- Job: supports one side of a welding positioner's base where a lift cylinder pushes down, and ties the parts there together.
- Datum: machine mid-plane x = 0, table axis y = 0, floor z = 0.
- Everything above it rests at z = 25:
  - a leg, x 855 to 1,055, running past at both ends;
  - two cross beams, y 740 to 940 and 1,370 to 1,570, ending at the leg;
  - two upright cylinder plates, x 455 to 495 and 645 to 685, between the beams;
  - a stringer, x 300 to 500, running to the rear from y = 1,570.
- Load: 509 kN downward through the two cylinder plates with the relief valve open.
- Stands on a concrete workshop floor, among spatter and dust.
- The next feet along the leg end at y = -765 and begin at y = 1,995.
- 24 a year, for left and right.

The cylinder's push should reach the floor over a wide area, and the leg, beams and cylinder plates should share one base. I use a single flat S355 plate, 668 x 930 mm. If the floor took the whole push, the mean pressure would be 509,000 / (668 x 930) = 0.82 MPa.

The 25 mm thickness follows from the height of the parts above. Laser cutting handles it without tooling.

The plate runs from x = 400 to 1,068 and from y = 720 to 1,650. That leaves 55 mm inside the inner cylinder plate, 13 mm outside the leg and 20 mm ahead of the front beam, so fillet welds have a ledge to lie on. The inner corners are rounded to 20 mm and the outer ones to 5. The outline is symmetrical front to rear, so one piece, turned round, serves both sides.

CAD program (build123d, mm):

```python
"""Middle foot. Lies under leg, cross beams, stringer and cylinder plates.

Drawn as the right one. x and z are the machine's; y counts from the plate's middle, which lies at the machine's y = 1,185.
"""

from build123d import *

FOOT_T = 25
FOOT_OUT = 1068
MID_FOOT_IN, MID_FOOT_Y = 400, (720, 1650)


def outline(*points):
    """A polygon; a third number rounds that corner."""
    with BuildSketch() as sketch:
        Polygon(*[p[:2] for p in points], align=None)
        for p in points:
            if len(p) > 2:
                fillet(sketch.vertices().sort_by_distance((*p[:2], 0))[0], p[2])
    return sketch.sketch


half = (MID_FOOT_Y[1] - MID_FOOT_Y[0]) / 2
with BuildPart() as part:
    extrude(outline((MID_FOOT_IN, -half, 20), (FOOT_OUT, -half, 5), (FOOT_OUT, half, 5), (MID_FOOT_IN, half, 20)), FOOT_T)

result = part.part
```
